The battery holder of a small walking toy sits on the back of its gearbox and needs fixing there, by a pupil, without tools or liquid glue.

The gearbox's back slopes at 48° to the floor. Between its rounded edges it offers a flat 17.2 mm wide and 32.2 mm long, with the joint between two shell halves running down the middle. The holder's underside is flat ABS, 32 × 57 mm. Holder, cells and the face stuck to it weigh about 56 g. The toy rocks at every step, and cells are pulled out upward when they're empty. Children may also press on the holder with 50 N, sometimes at its rear edge. We need 20,000 a year.

Neither face has screw holes, so I use double-sided foam tape, die-cut to 17 × 30 mm. That nearly fills the gearbox's flat without running over its rounded edges.

Weight is no problem: 0.55 N over 510 mm² is about 1 kPa. The tape is 2 mm thick and soft enough to bed on both shell halves, even if one stands slightly higher at the joint. Corner radii of 0.5 mm make peeling less likely to start there.

The weak case is a hand on the holder's rear edge, which overhangs the pad and tries to lift its front end. That has to be tested with the chosen tape.

CAD program (build123d, mm):

```python
"""Holder pad."""

from build123d import *

HOLDER_PAD = (17, 30, 2)
PAD_R = 0.5


def pad(width, length, thickness):
    with BuildPart() as tape:
        with BuildSketch():
            RectangleRounded(width, length, PAD_R)
        extrude(amount=thickness)
    return tape.part


result = pad(*HOLDER_PAD)
```
